A small scissor lift is raised by a right-hand screw, 12 mm over the crests, 9 mm at the root, lead 8 mm, with grooves 3.4 mm wide at the top and 1 mm at the root. This part travels on it and moves both sliding feet. Take the screw's axis as datum: the base is 10 mm below, and two rails stand 17.5 mm to either side. Through each rail comes a foot pin, level with the axis, 7.7 mm across, which swings through 45° and must be kept from pulling out, yet be removable. A 3 × 2 mm magnet, 9 mm to one side, must pass within 3 mm of the base. Each pin pushes along the screw with up to 69 N. Along the screw, 12 mm are available. One a year, running dry.

Nut and crossbar are one piece, so the pins' force reaches the thread without a joint. It is PLA, printed with the bore upright: the sloped thread then needs no support.

The bar is 34.4 mm long, 0.3 mm short of each rail, and 12 mm along the screw. It reaches 6 mm above the axis and 7.5 below. The thread's outer radius, with 0.3 mm of play, is 6.3 mm and would break through the top. A boss 12 mm wide therefore rises to 11 mm and goes down to 9, which leaves 1 mm over the base. The flanks have 0.35 mm of play.

Each end has a socket 7.9 mm across and 7.5 mm deep. A 2 mm hole crosses it, 4 mm below its axis, for a spring pin that engages a neck on the foot pin and can be driven out. Sockets and cross holes are drilled after printing. The magnet's seat in the underside holds its face 2.7 mm over the base.

CAD program (CadQuery, mm):

```python
"""Slider. The travelling nut and crossbar. Its bore is z, and +x is up."""

import math
import cadquery as cq

PLAY = 0.3  # between faces that pass each other
LEAD_IN = 0.4  # chamfer of holes, pin ends and bed edges
BLOCK_R = 0.8
ARM_L = 96
ARM_ANGLE = 23
PIVOT_X = 47  # fixed pivots
RAIL_GAP = 35  # between the two rails
SCREW_D, ROOT_D, PITCH = 12, 9, 8  # a lead of 13.6 degrees, which locks itself in dry PLA
GROOVE_TOP, GROOVE_ROOT = 3.4, 1
GROOVE_START = 6  # from the tip to the groove on the upper side
THREAD_PLAY, FLANK_PLAY = 0.3, 0.35
NUT_MOUTH = 1.2  # chamfer that takes the knife edge off the nut's first turn
TIP_X = 6  # a travelling nut needs its thread to run on past it by the whole stroke
SLIDER_L, BAR_UP, BAR_DOWN = 12, 6, 7.5
BOSS_W, BOSS_UP, BOSS_DOWN = 12, 11, 9
SOCKET_D, SOCKET_DEPTH, SOCKET_END_PLAY = 7.9, 7.5, 0.2
KNOB_L = 1.6  # the knob is the foot pin's inner end, beyond its neck
KEEPER_D = 2
KEEPER_DOWN, KEEPER_PLAY = 4, 0.15  # under the socket's axis; to the knob
LIMIT_Y = 9
MAGNET_SEAT, MAGNET_SEAT_DEPTH = 3.3, 2.2


def span(angle):
    """From the fixed pivots to the sliding ones."""
    return ARM_L * math.cos(math.radians(angle))


SLIDER_X = PIVOT_X - span(ARM_ANGLE)
RAIL_Y = RAIL_GAP / 2  # the rails' faces nearer the middle
BAR_Y = RAIL_Y - PLAY  # ends of the slider
SLIDER_PIN_Y = BAR_Y - SOCKET_DEPTH + SOCKET_END_PLAY
KEEPER_Y = SLIDER_PIN_Y + KNOB_L + KEEPER_PLAY + KEEPER_D / 2
SIDES = (-1, 1)


def drill_point(d):
    """Height of the cone that a drill leaves under its hole."""
    return d / 2 / math.tan(math.radians(59))


def groove_half_width(r):
    return (GROOVE_ROOT + (GROOVE_TOP - GROOVE_ROOT) * (2 * r - ROOT_D) / (SCREW_D - ROOT_D)) / 2


def thread_turn(inner, outer):
    """One turn of a trapezoid, given as (radius, half width) at its inner and outer side."""
    (r0, w0), (r1, w1) = inner, outer
    path = cq.Wire.makeHelix(PITCH, PITCH, SCREW_D / 2)
    return (
        cq.Workplane("XZ")
        .polyline([(r0, -w0), (r1, -w1), (r1, w1), (r0, w0)])
        .close()
        .sweep(path, isFrenet=True)
    )


minor, major = ROOT_D / 2 + THREAD_PLAY, SCREW_D / 2 + THREAD_PLAY
turn = thread_turn(*[(r, PITCH / 2 - groove_half_width(r) + FLANK_PLAY) for r in (minor - 0.1, major)])
crest = (GROOVE_START + PITCH / 2 - (TIP_X - SLIDER_X)) % PITCH

boss = (
    cq.Workplane("XY")
    .box(BOSS_UP + BOSS_DOWN, BOSS_W, SLIDER_L)
    .edges("|Z")
    .fillet(BLOCK_R)
    .translate(((BOSS_UP - BOSS_DOWN) / 2, 0, 0))
)
slider = (
    cq.Workplane("XY")
    .box(BAR_UP + BAR_DOWN, 2 * BAR_Y, SLIDER_L)
    .translate(((BAR_UP - BAR_DOWN) / 2, 0, 0))
    .union(boss)
    .cut(cq.Workplane("XY").cylinder(SLIDER_L, minor))
    .edges("%CIRCLE")
    .edges(cq.selectors.RadiusNthSelector(-1))
    .chamfer(NUT_MOUTH)
)
for k in range(-3, 2):
    slider = slider.cut(turn.translate((0, 0, crest + k * PITCH)))

socket = (
    cq.Workplane("XY")
    .polyline(
        [
            (0, BAR_Y),
            (SOCKET_D / 2 + LEAD_IN, BAR_Y),
            (SOCKET_D / 2, BAR_Y - LEAD_IN),
            (SOCKET_D / 2, BAR_Y - SOCKET_DEPTH),
            (0, BAR_Y - SOCKET_DEPTH - drill_point(SOCKET_D)),
        ]
    )
    .close()
    .revolve(360, (0, 0, 0), (0, 1, 0))
)
magnet_seat = (
    cq.Workplane("YZ", origin=(-BAR_DOWN, LIMIT_Y, 0))
    .circle(MAGNET_SEAT / 2)
    .extrude(MAGNET_SEAT_DEPTH)
)
slider = (
    slider.cut(socket)
    .cut(socket.mirror("XZ"))
    .faces(">Z")
    .workplane(origin=(0, 0, 0))
    .pushPoints([(-KEEPER_DOWN, side * KEEPER_Y) for side in SIDES])
    .cskHole(KEEPER_D, KEEPER_D + 2 * PLAY, 90)
    .cut(magnet_seat)
)

result = slider
```
